- Fixed half of a hand-wound height slide that carries a tapping unit.
- Datum: mounting face, centre line, lower end.
- Slider: 79 long, 66 wide; runs on flats 12 in front of the mounting face. Its way has 60° flanks, 30 apart at those flats, and is 8.5 deep. It has a gib on one side.
- Travel at least 70.
- Each end takes a plate that holds the lead screw, whose axis is 30.5 in front of the mounting face.
- Head plate behind: heights 30 to 137, free for M4 threads except within 8 of x = -10 at heights 37 and 119.
- The base must come off the head plate from the front, with the slide assembled.
- Load: 22 N of weight and 2.3 N·m tipping forward; with the unit set too low, up to 94 N upward and 13 N·m tipping back.
- 120 a year.

A slider 79 mm long with at least 70 mm of travel needs 149 mm; the base is 157 mm and gives 78 mm.

It is milled from 6061-T6 as a plate 66 x 12 mm with a dovetail 8 mm high, half a millimetre short of the way's floor, so the slider seats on the flats and not on the crest. Both flanks are cut from one zero, which keeps them parallel along the length.

Four M4 screws hold it, with sunk heads on the flats at x = ±26 and heights 93 and 124. There they are uncovered when the slider is wound down and the tapping unit is off, and their counterbores clear the dovetail's crest, which reaches x = ±19.6, by 2.6 mm. The lower 30 mm hangs below the head plate.

Each end has two M4 threads, 24 mm apart, for the plates that carry the lead screw.

The model, in CadQuery:

```python
"""Stage base."""

import math
import cadquery as cq

PITCH = {3: 0.5, 4: 0.7, 5: 0.8, 6: 1, 8: 1.25, 10: 1.5}
CLEAR = {3: 3.4, 4: 4.5, 5: 5.5, 6: 6.6, 8: 9, 10: 11}
CBORE = {3: 6.2, 4: 7.5, 5: 9.5, 6: 11}
SINK = {size: size + 0.4 for size in CBORE}  # depth of a counterbore


def grid(xs, ys):
    return [(x, y) for x in xs for y in ys]


def both(a):
    return (-a, a)


STAGE_L = 157
STAGE_W = 66
STAGE_T = 12
DOVE_W = 30
DOVE_H = 8
DOVE_ANGLE = 60
STAGE_SCREWS = grid(both(26), (93, 124))
STAGE_END_SCREWS = grid(both(12), [-8])


def tapped(size, depth):
    """Sizes of a blind tapped hole: the drill, the thread, its depth and the full depth."""
    return round(size - PITCH[size], 1), size, depth, depth + 3 * PITCH[size]


def flank(y):
    """Half the width of the dovetail at y."""
    return DOVE_W / 2 + (-y - STAGE_T) / math.tan(math.radians(DOVE_ANGLE))


DOVE_TOP = -STAGE_T - DOVE_H

half = [(STAGE_W / 2, 0), (STAGE_W / 2, -STAGE_T), (DOVE_W / 2, -STAGE_T), (flank(DOVE_TOP), DOVE_TOP)]

front = cq.Workplane("XZ", origin=(0, -STAGE_T, 0))
bottom = cq.Workplane(cq.Plane(origin=(0, 0, 0), xDir=(1, 0, 0), normal=(0, 0, -1)))
top = cq.Workplane("XY", origin=(0, 0, STAGE_L))

base = (
    cq.Workplane("XY")
    .polyline(half + [(-x, y) for x, y in half[::-1]])
    .close()
    .extrude(STAGE_L)
    .copyWorkplane(front)
    .pushPoints(STAGE_SCREWS)
    .cboreHole(CLEAR[4], CBORE[4], SINK[4], STAGE_T)
    .copyWorkplane(bottom)
    .pushPoints([(x, -y) for x, y in STAGE_END_SCREWS])  # y points backwards seen from below
    .cboreHole(*tapped(4, 8))
    .copyWorkplane(top)
    .pushPoints(STAGE_END_SCREWS)
    .cboreHole(*tapped(4, 8))
)

result = base
```
